One upright at each end of a low hoisting winch holds the drum to the deck.

- Datum: the top of the base shoe. The drum's axis is 148 mm above it.
- The drum's end housing has a 160 mm spigot and a 212 mm flange, held by six M12 screws on a 180 mm circle. One screw lies 30° above the horizontal, so that the winch's hoses leave at a slant.
- The shoe is held by M16 hexagon bolts 138 mm either side of the axis. A socket must reach them beside the upright.
- Both uprights' bores must line up once they are on their shoes.
- Loads with the winch stalled: 24 kN of rope pull, forward and up at 47°, and 2.8 kN m of drive torque.
- 24 a year, for use on an open deck.

This is a plate job: S355, 20 mm thick, laser cut, with the bore milled after welding to the shoe so that the weld's pull can't spoil the alignment. The thickness gives the M12 screws 20 mm of thread.

The width is squeezed from both sides. The flange needs 212 mm, and the bolt heads' corners begin 124 mm from the axis. At 230 mm the plate backs the whole flange and leaves 9 mm to the heads. The top is a half round of 115 mm radius about the bore.

With the rope at the drive end, that upright takes the torque and all the pull. They bend its foot in the plate's own plane with 2.8 + 24 × cos 47° × 0.148 = 5.2 kN m. Over 20 × 230² / 6 = 176,000 mm³ that is 30 MPa. The drum's bearing lies 60 mm inboard of the plate's middle, so the upward pull also bends the foot across its thickness, with 24 × sin 47° × 0.06 = 1.05 kN m. Over 230 × 20² / 6 = 15,300 mm³ that is 69 MPa. With 4 MPa of plain tension that makes about 103 MPa. The forward pull, as far inboard, twists the foot with 24 × cos 47° × 0.06 = 0.98 kN m, which is 3 × 980,000 / (230 × 20²) = 32 MPa of shear. Together they equal √(103² + 3 × 32²) = 117 MPa, and S355 of this thickness yields at 345 MPa. The six threads are turned 30° to suit the housing. The thinnest metal is 4 mm, between bore and thread, where the spigot fills the bore.

The part in CadQuery (millimetres):

```python
"""Hoist pedestal. The origin is on the drum's axis, in the plate's face toward the drum; y is up, and the shoe's top lies at y = -148."""

import cadquery as cq

PAD_T = 20
FOOT_T = 12
FOOT_TOP = PAD_T + FOOT_T
HOIST_Z = 180
PEDESTAL_W = 230
PEDESTAL_T = 20
PEDESTAL_BORE = 160
COVER_PCD = 180
HOIST_CLOCK = 30  # the low hoists' drives are turned aft in their pedestals, so that their hoses meet the deck at a slant

axis_z = HOIST_Z

half = PEDESTAL_W / 2
plate = (
    cq.Workplane("XY")
    .moveTo(-half, FOOT_TOP - axis_z)
    .lineTo(half, FOOT_TOP - axis_z)
    .lineTo(half, 0)
    .threePointArc((0, half), (-half, 0))
    .close()
    .extrude(PEDESTAL_T)
    .faces(">Z")
    .workplane(origin=(0, 0, 0))
    .hole(PEDESTAL_BORE)
)
plate = plate.faces(">Z").edges("%CIRCLE").edges(cq.selectors.RadiusNthSelector(0)).chamfer(1)
plate = (
    plate.faces(">Z")
    .workplane(origin=(0, 0, 0))
    .polarArray(COVER_PCD / 2, HOIST_CLOCK, 360, 6)
    .hole(12)
)

result = plate
```
